- Job: holds a soft valve sheet against the side wall of a pool cleaner. The sheet's tongue lies on this part and opens inward, letting water past a clogged filter.
- Datum: centre of the wall's 34 x 32 mm window, on the outer wall face.
- Two bosses stand 29 mm either side of the centre, along the 34 mm direction. They are 9 mm across at the tip, 10 mm high, with 4 mm pilot holes.
- The valve sheet is 75 x 42 mm and 2.5 mm thick, to be squeezed to 2.2 mm.
- Its tongue is 27 mm wide and reaches from 12 mm above the centre to 12.5 mm below.
- Ribs on the wall begin 44 mm to one side; the wall steps out 46 mm to the other.
- Suction reaches 0.05 bar, about 5 N over the window. Chlorinated or salted water.
- 80,000 a year.

The valve needs an even squeeze and a flat seat with openings smaller than its tongue.

- Polypropylene stands pool water. The shape draws straight out of a two-part injection mould.
- The plate is 75 x 44 x 2.4 mm and covers the whole sheet.
- A cup at each end fits over a boss. It is 7.8 mm deep inside, so on the 10 mm boss it stops the plate 2.2 mm from the wall. The screw can't crush the valve further.
- Each cup has a 2.4 mm floor with a 5.5 mm hole for a 5 mm thread-forming screw.
- Three slots of 22 x 4.5 mm, 7 mm apart, give about 280 mm² of opening. The tongue overlaps them by 2.5 mm at each side and about 3 mm at its tip.
- The bars between the slots are 2.5 mm wide and keep the tongue from being pushed outward.

CAD program (CadQuery, mm):

```python
"""Bypass cover. The origin is the centre of the plate's face on the valve, 2.2 mm out from the wall's outer face; x runs from boss to boss, z away from the wall."""

import math
import cadquery as cq

DRAFT = 0.6  # degrees, on the cups inside and out; the plate's edge, slots and screw holes are short and straight
CLEAR = {3: 3.4, 4: 4.5, 5: 5.5}
TUB_REAR_X = 161
BYPASS_SCREW = 29
BYPASS_BOSS = 171
BYPASS_SQUEEZED = 2.2


def lean(height, angle=DRAFT):
    return height * math.tan(math.radians(angle))


def pegs(points, start, end, d):
    """Rounds of d at start, which narrow toward end."""
    length = end - start
    cone = cq.Solid.makeCone(d / 2, d / 2 - lean(length), length, cq.Vector(0, 0, start))
    return cq.Workplane("XY").pushPoints(points).eachpoint(lambda at: cone.moved(at))


high = BYPASS_BOSS - TUB_REAR_X - BYPASS_SQUEEZED
screws = [(BYPASS_SCREW, 0), (-BYPASS_SCREW, 0)]

cover = (
    cq.Workplane("XY")
    .rect(2 * BYPASS_SCREW + 17, 44)
    .extrude(2.4)
    .edges("|Z")
    .fillet(6)
    .union(pegs(screws, 1, high + 2.4, 14.2))
    .cut(pegs(screws, -1, high, 9.8))
    .faces(">Z")
    .workplane(origin=(0, 0, 0))
    .pushPoints(screws)
    .hole(CLEAR[5])
    .faces("<Z")
    .workplane(origin=(0, 0, 0))
    .rarray(1, 7, 1, 3)
    .slot2D(22, 4.5)
    .cutThruAll()
)

result = cover
```
